- Closes the bore at one end of a gearbox shaft, keeps oil in, and stops the ball bearing's outer ring from wandering out.
- Datum: the box's machined end face and the bore's axis.
- Bore Ø42; the bearing (20 x 42 x 12) starts 8 mm inside, and the shaft ends level with it and turns.
- The outer ring must keep a little end float, so that the shaft can grow when warm.
- Four M6 threads, 14 deep, on a Ø57 circle at 45°.
- Neighbouring parts on the face leave a circle of about Ø94 free.
- Axial load is slight: spur gears only. 120 a year.

This is a round lid with a spigot, so it is turned in one chucking from continuously cast iron bar and then drilled. A casting of its own would need a pattern and still have to be turned.

The spigot is Ø41.95, a close fit in the bore, and reaches 7.6 mm in. That stops 0.4 mm short of the bearing and gives the float. Its end is recessed to Ø34, so only a flat rim, 3 mm wide inside its chamfer, can touch the outer ring. The recess floor is 3 mm clear of the turning shaft.

The flange is Ø73 and 10 mm thick. The screw heads sink into Ø11 counterbores that leave 4 mm under them, so they end flush. Ø73 leaves 2.5 mm of iron outside the counterbores, and it stays well inside the free circle.

Oil that splashes through the bearing can creep past the spigot, and between bare faces it would weep out. So the cap is fitted with a thin film of liquid sealant on the flange, all round between spigot and screws. The screws squeeze the film out until the faces all but touch, so the float stays 0.4 mm; a gasket would add its thickness to it. Both faces are wiped free of oil first, and the film is renewed whenever the cap has been off.

CAD program (FreeCAD, mm):

```python
"""Feed cap."""

from math import cos, radians, sin

import FreeCAD as App
import Part
from FreeCAD import Vector

CLEAR = {4: 4.5, 5: 5.5, 6: 6.6, 8: 9, 10: 11, 12: 13.5, 16: 17.5, 20: 22}
HEAD_D = {4: 7, 5: 8.5, 6: 10, 8: 13, 10: 16, 12: 18, 16: 24, 20: 30}  # ISO 4762 heads, and hexagons across flats from M6
RUN = 0.05
END_FLOAT = 0.4
CENTRE = [(0, 0)]


def polar(radius, angle):
    return radius * cos(radians(angle)), radius * sin(radians(angle))


def circle_of(d, count, start=0):
    return [polar(d / 2, start + 360 * k / count) for k in range(count)]


def holes(a, b, d, places=CENTRE):
    return [Part.makeCylinder(d / 2, b - a, Vector(x, y, a)) for x, y in places]


def turned(profile):
    """A profile of (radius, z), revolved about Z."""
    points = [Vector(r, 0, z) for r, z in profile]
    face = Part.Face(Part.makePolygon(points + points[:1]))
    return face.revolve(Vector(0, 0, 0), Vector(0, 0, 1), 360)


def stepped(start, *steps, edge=0.5):
    """A round piece along Z; each step is (diameter, z of its end), and both ends are chamfered."""
    points, z = [], start
    for d, end in steps:
        points += [(d / 2, z), (d / 2, end)]
        z = end
    first, last = points[0][0], points[-1][0]
    points = [(first - edge, start), (first, start + edge), *points[1:-1], (last, z - edge), (last - edge, z)]
    return turned([(0, start), *points, (0, z)])


CAP_SPIGOT = 8
CAP_FLANGE = 10
SMALL_CAP_HOLES = circle_of(57, 4, 45)


def bearing_cap(seat, flange, screws, size, thick=CAP_FLANGE, spigot=CAP_SPIGOT):
    """The spigot keeps the outer ring in; the screws' heads are sunk to 4 above the wall."""
    cap = stepped(END_FLOAT - spigot, (seat - RUN, 0), (flange, thick), edge=1)
    cap = cap.cut(holes(-spigot, -spigot + 3, seat - 8))
    cap = cap.cut(holes(0, thick, CLEAR[size], screws))
    return cap.cut(holes(4, thick, HEAD_D[size] + 1, screws))


result = bearing_cap(42, 73, SMALL_CAP_HOLES, 6)  # fitted with a film of liquid sealant under the flange
Part.show(result)
```
